The outer skin of a motorised prosthetic thumb gives it its shape, ends 80 mm from the flexion axis and passes a 23 N pinch at 65 mm into the frame. Heights run along the thumb from that axis. The frame is a tube 16 mm across, centred 9.4 mm to the outer side and ending at 52.5 mm. From it stand a 12 mm motor, up to 56.5 mm, and a 10 mm encoder, up to 60.5 mm, whose 1.4 mm lead turns back and runs down beside the tube, 52° round from the middle of the gripping side (toward -y in the model); above 44 mm it lies half sunk in a groove of the tube. The tube has M1.6 threads on both sides at 50 mm, 1.2 mm outward of its axis, for countersunk screws 3 mm long. A rubber sleeve is bonded round the skin up to 39 mm, and a rubber pad 1.2 mm thick covers the gripping side above that. It meets drips, knocks and sweat; 200 are needed a year.

A smooth thumb outside and a stepped bore with a curved cable way inside cannot be milled from one end, and 200 a year do not pay for a mould with such cores. The shell is therefore printed in PA12 and painted.

A 16.3 mm bore slides over the tube for some 30 mm, with 0.15 mm of play all round. The pinch is carried by this long socket. The two small screws keep the shell from sliding off, and from turning on the round tube: 23 N sideways on the pad, 13 mm from the tube's axis, gives 0.3 N m, or some 18 N on each screw, which screw and wall bear easily. Their heads are sunk below the skin, clear of the fingers.

Beside the tube the wall is about 1.5 mm, and about 1 mm over the lead's channel, which keeps the thumb under 20 mm thick. Above it the bore narrows to 12.8 mm for the motor and ends at 61 mm, 0.5 mm beyond the encoder. There a pocket gives the lead room to turn, and a channel takes it down beside the tube.

On the gripping side the skin is set back by 1.2 mm, so the pad lies flush and its edge is not peeled off.

The model, in build123d:

```python
"""Thumb shell."""

import math
from bisect import bisect
from functools import cache
from itertools import accumulate
from build123d import *

VALLEYS, VALLEY_HALF = (-19, 0.6, 20.5), 9
MODULE = 0.6
TEETH = 20
WORM_PITCH_D = 6.8
WORM_Y = -(MODULE * TEETH + WORM_PITCH_D) / 2
MOTOR_D = 12
ENCODER_D = 10
TUBE_D = 16
TUBE_Z = (18.7, 21.7, 52.5)
THUMB_LEAD_R = TUBE_D / 2 + 0.9
THUMB_LEAD_TURN = 232
THUMB_LEAD_RAMP = (34, 44)
THUMB_SCREW, THUMB_SCREW_X, THUMB_SCREW_Z, THUMB_SCREW_SEAT, THUMB_RECESS_D, THUMB_PAD_T = 1.6, 1.2, 50, 9.15, 4.4, 1.2
THUMB_ROWS = [(22, -1.3, 19.3, 9.7, 2.6), (39, -1.7, 19.3, 9.7, 2.6), (48, -2.7, 20.4, 9.8, 2.6), (54, -3.7, 20.9, 9.8, 2.5), (59, -4, 19, 9.6, 2.5), (65, -3.8, 16.7, 9, 2.5),
              (71, -2.5, 14.6, 7.7, 2.4), (76, 0.1, 12.8, 5.6, 2.3), (78.8, 2.7, 10.9, 3.3, 2.1), (80, 5.9, 8.1, 0.9, 2)]
THUMB_PAD_EDGE = [(-6.1, 43), (0.9, 48.5), (5.9, 53.5), (8.9, 60), (9.1, 68), (6.9, 76), (3.9, 82)]
SUNK_HEADS = {1.6: (3, 0.9), 2: (4.48, 1.3), 2.5: (5.6, 1.5), 3: (6.72, 2)}  # ISO 10642, and ISO 14581 for M1.6: head across, key
CLEAR = {1.6: 1.8, 2: 2.2, 2.5: 2.7, 3: 3.2}


def facing(origin, normal, x_dir=None):
    """The place whose z points along normal."""
    return (Plane(origin, x_dir, normal) if x_dir else Plane(origin, z_dir=normal)).location


def polar(r, angle, centre=(0, 0)):
    return centre[0] + r * math.cos(math.radians(angle)), centre[1] + r * math.sin(math.radians(angle))


def wrap(*circles):
    """The face inside a band laid round circles (u, v, r), given anticlockwise; r = 0 is a corner."""
    spans = []
    for (u0, v0, r0), (u1, v1, r1) in zip(circles, circles[1:] + circles[:1]):
        out = math.degrees(math.atan2(v1 - v0, u1 - u0) - math.acos((r0 - r1) / math.hypot(u1 - u0, v1 - v0)))
        spans.append((out, polar(r0, out, (u0, v0)), polar(r1, out, (u1, v1))))
    edges = []
    for (u, v, r), (came, _, start), (goes, end, onward) in zip(circles, spans[-1:] + spans, spans):
        if r:
            edges.append(Edge.make_three_point_arc(start, polar(r, came + (goes - came) % 360 / 2, (u, v)), end))
        edges.append(Edge.make_line(end, onward))
    return Face(Wire(edges))


def outline(*points):
    return Face(Wire.make_polygon(points))


def oval(z, x0, x1, y0, y1, n_back, n_palm, mid, valley=0, spans=14):
    """A section at height z, widest at y = mid. n: 2 is an ellipse, 6 nearly square."""
    x, half, edges = (x0 + x1) / 2, (x1 - x0) / 2, []
    for deep, n in ((y1 - mid, n_palm), (y0 - mid, n_back)):
        fine = []
        for k in range(601):
            c, s = math.cos(k * math.pi / 600), math.sin(k * math.pi / 600) * (0 < k < 600)
            r = (abs(c) ** n + s ** n) ** (-1 / n)
            u = x + half * r * c
            dip = sum(math.cos(math.pi / 2 * (u - v) / VALLEY_HALF) ** 2 for v in VALLEYS if abs(u - v) < VALLEY_HALF) * valley * (deep < 0)
            fine.append(Vector(u, mid + deep * r * s + dip, z))
        run = [0, *accumulate((b - a).length for a, b in zip(fine, fine[1:]))]
        spots = [(bisect(run, s := run[-1] * k / spans) - 1, s) for k in range(1, spans)]
        points = [fine[0], *(fine[i] + (fine[i + 1] - fine[i]) * ((s - run[i]) / (run[i + 1] - run[i])) for i, s in spots), fine[-1]]
        ways = [Vector(0, math.copysign(run[-1] / spans, deep) * sign, 0) for sign in (1, -1)]
        edges.append(Edge.make_spline(points, ways, parameters=list(range(spans + 1)), scale=False))
    return Wire(edges)


def even(rows, count):
    """Rows at even steps, on curves that pass through the given ones and never overshoot them."""
    steps = [math.hypot(b[0] - a[0], max(abs(v - u) for u, v in zip(a[1:5], b[1:5]))) for a, b in zip(rows, rows[1:])]
    rates = [[(v - u) / h for u, v in zip(a, b)] for a, b, h in zip(rows, rows[1:], steps)]
    slopes = [rates[0], *([2 * p * q / (p + q) if p * q > 0 else 0 for p, q in zip(a, b)] for a, b in zip(rates, rates[1:])), rates[-1]]
    out = []
    for i in range(count):
        s, k = i * sum(steps) / (count - 1), 0
        while k < len(steps) - 1 and s > steps[k]:
            s, k = s - steps[k], k + 1
        t, h = s / steps[k], steps[k]
        out.append([(1 + 2 * t) * (1 - t) ** 2 * a + t * (1 - t) ** 2 * h * p + t * t * (3 - 2 * t) * b + t * t * (t - 1) * h * q for a, b, p, q in zip(rows[k], rows[k + 1], slopes[k], slopes[k + 1])])
    return out


def body(rows, count, spans=14):
    return Solid.make_loft([oval(*row, spans=spans) for row in even(rows, count)])


def prism(face, plane, start, end):
    """A face in a plane's coordinates, drawn out along its normal."""
    return Solid.extrude(plane.offset(start) * face, plane.z_dir * (end - start))


def rod(d, start, end):
    along = Vector(end) - Vector(start)
    return Solid.make_cylinder(d / 2, along.length, Plane(start, z_dir=along))


def block(x, y, z):
    return Solid.make_box(x[1] - x[0], y[1] - y[0], z[1] - z[0], Plane((x[0], y[0], z[0])))


def turned(*profile):
    """A solid of revolution about z through points (diameter, z)."""
    return Solid.revolve(outline(*[(d / 2, 0, z) for d, z in profile]), 360, Axis.Z)


def countersink(size, origin, normal, depth):
    """Clearance hole and seat of a countersunk screw whose head lies flush at origin."""
    head = SUNK_HEADS[size][0] + 0.04
    return facing(origin, normal) * turned((0, 2), (head, 2), (head, 0), (CLEAR[size], (CLEAR[size] - head) / 2), (CLEAR[size], -depth), (0, -depth))


@cache
def thumb_body(inset=0.0):
    rows = [(z - inset * max(0, z - 60) / 20, x0 + inset, x1 - inset, inset - half, half - inset, n, n, 0) for z, x0, x1, half, n in THUMB_ROWS[:-1]]
    z, x0, x1, half, n = THUMB_ROWS[-1]
    return body(rows + [(z - inset, x0, x1, -half, half, n, n, 0)], 26)


def thumb_pad_room():
    edge = Edge.make_spline([Vector(*p) for p in THUMB_PAD_EDGE])
    corners = [THUMB_PAD_EDGE[-1], (THUMB_PAD_EDGE[-1][0], 90), (-15, 90), (-15, THUMB_PAD_EDGE[0][1]), THUMB_PAD_EDGE[0]]
    return prism(Face(Wire([edge, *(Edge.make_line(a, b) for a, b in zip(corners, corners[1:]))])), Plane.XZ, -18, 18)


x = -WORM_Y
with BuildPart() as part:
    add(thumb_body())
    add(thumb_pad_room(), mode=Mode.SUBTRACT)
    add(thumb_body(THUMB_PAD_T) - block((-20, 30), (-20, 20), (0, 40)))
    add(Pos(x, 0, 0) * turned((0, 0), (TUBE_D + 0.3, 0), (TUBE_D + 0.3, TUBE_Z[2] + 0.2), (MOTOR_D + 0.8, TUBE_Z[2] + 0.2), (MOTOR_D + 0.8, 57), (ENCODER_D + 1, 61), (0, 61)), mode=Mode.SUBTRACT)
    # room for the motor's lead to turn, and its way down
    lead_way = [(0, THUMB_LEAD_R, 3), (THUMB_LEAD_RAMP[0] + 2, THUMB_LEAD_R, 3), (THUMB_LEAD_RAMP[1], TUBE_D / 2, 3), (54, TUBE_D / 2, 3), (61, 7.5, 4.4), (67.5, 4, 2)]
    add(Solid.make_loft([Pos(0, 0, z) * wrap(*[(*polar(r, THUMB_LEAD_TURN, (x, 0)), 0.95) for r in (near, -far)]).outer_wire() for z, near, far in lead_way], True), mode=Mode.SUBTRACT)
    for side in (-1, 1):
        seat = (x + THUMB_SCREW_X, side * THUMB_SCREW_SEAT, THUMB_SCREW_Z)
        add([countersink(THUMB_SCREW, seat, (0, side, 0), 3), Pos(*seat) * rod(THUMB_RECESS_D, (0, 0, 0), (0, 2 * side, 0))], mode=Mode.SUBTRACT)

result = part.part
```
